The tilting head of a robot's wrist turns on an axle with an angular contact bearing at each end. How far out each bearing sits decides the preload and the mesh of a bevel gear, so this has to be set when the wrist is built.

Measured along the axle from the wrist's middle, the same at both ends:
- axle journal 7.99 mm thick, with a fixed stop about 12 mm across at 30.5 and an undercut for the nut's thread, 6.4 mm thick, from 39 to 41
- bearing 10 × 26 × 8 mm, nominally from 33 to 41
- an M8 nut, 13 mm across flats, that must clamp the bearing's inner ring
- adjustment in steps of 0.02 mm, undone without force if the first choice is wrong
- about 1 kN across the axle; grease

Two per robot make 2,000 a year.

Two gaps need filling: 1 mm all round between the journal and the bearing's bore, and 2.5 mm between stop and bearing. One flanged sleeve fills both.

The flange is 12 mm across and nominally 2.5 mm long. Its length is the adjustment. Spacers are faced in steps of 0.02 mm, and the fitter picks the one that the gauge asks for. A threaded adjuster would need a lock and more room.

The sleeve measures 9.99 mm outside and 8 mm inside, so bearing and spacer slide on and off by hand. It ends at 40.5, half a millimetre inside the bearing. The nut therefore presses on the inner ring and never on the sleeve.

The wall is only 1 mm thick, but from 33 to 39 it is squeezed between ring and journal: 1 kN on 8 × 6 mm is 21 N/mm². The last 1.5 mm stands over the undercut and is not counted. Unhardened free-cutting steel is enough, and it turns cleanly to such fine steps.

The model, in build123d:

```python
"""Axle spacer. Carries a bearing of the tilting head's axle, and is picked by the length of its flange: the one at the end with the head's bevel gear sets that gear's mesh, the other one the bearings' preload."""

import math
from types import SimpleNamespace
from build123d import *

LEAD = 0.5
AXLE_BEARING = (10, 26, 8)
IDLER_BEARING = (8, 22, 7)
IDLER_END = 30.5
AXLE_BEARING_Y = 33
FEATURES = []  # the machined features, in the order in which they were cut


def note(kind, **sizes):
    FEATURES.append(SimpleNamespace(kind=kind, **sizes))


def spun(profile, places=(Location(),), mode=Mode.ADD):
    """A revolve of (radius, z) corners about the z of each place."""
    with BuildSketch(Plane.XZ) as section:
        Polygon(*[p for k, p in enumerate(profile) if math.dist(p, profile[k - 1]) > 1e-6], align=None)
    body = revolve(section.sketch, Axis.Z, mode=Mode.PRIVATE)
    with Locations(*places):
        add(body, mode=mode)


def stepped(start, steps, outward, lead):
    """The corners of (diameter, end) steps, with a lead-in on each edge that stands out; (from, to, end) is a cone."""
    corners, z = [], start
    for k, step in enumerate(steps):
        r0, r1, end = step[0] / 2, step[-2] / 2, step[-1]
        rise = outward * (r0 - steps[k - 1][-2] / 2) if k else 2 * lead
        fall = outward * (r1 - steps[k + 1][0] / 2) if k + 1 < len(steps) else 2 * lead
        a, b = (max(min(lead, v), 0) * (r0 == r1 and r0 > 0) for v in (rise, fall))
        corners += [(r0 - outward * a, z), (r0, z + a), (r1, end - b), (r1 - outward * b, end)]
        z = end
    return [p for k, p in enumerate(corners) if not k or math.dist(p, corners[k - 1]) > 1e-6]


def turned(start, outside, inside=0, lead=LEAD, threads=()):
    """A turned body about z: steps outside, and a plain bore or steps inside. Threads are (d, pitch, from, to)."""
    inside = inside if isinstance(inside, list) else [(inside, outside[-1][-1])]
    outer, inner = stepped(start, outside, 1, lead), stepped(start, inside, -1, lead)
    spun(outer + inner[::-1])
    note("turn", outer=outer, inner=inner, threads=threads)


with BuildPart() as part:
    turned(IDLER_END, [(12, AXLE_BEARING_Y), (AXLE_BEARING[0] - 0.01, AXLE_BEARING_Y + AXLE_BEARING[2] - 0.5)], IDLER_BEARING[0], lead=0.2)

result = part.part
```
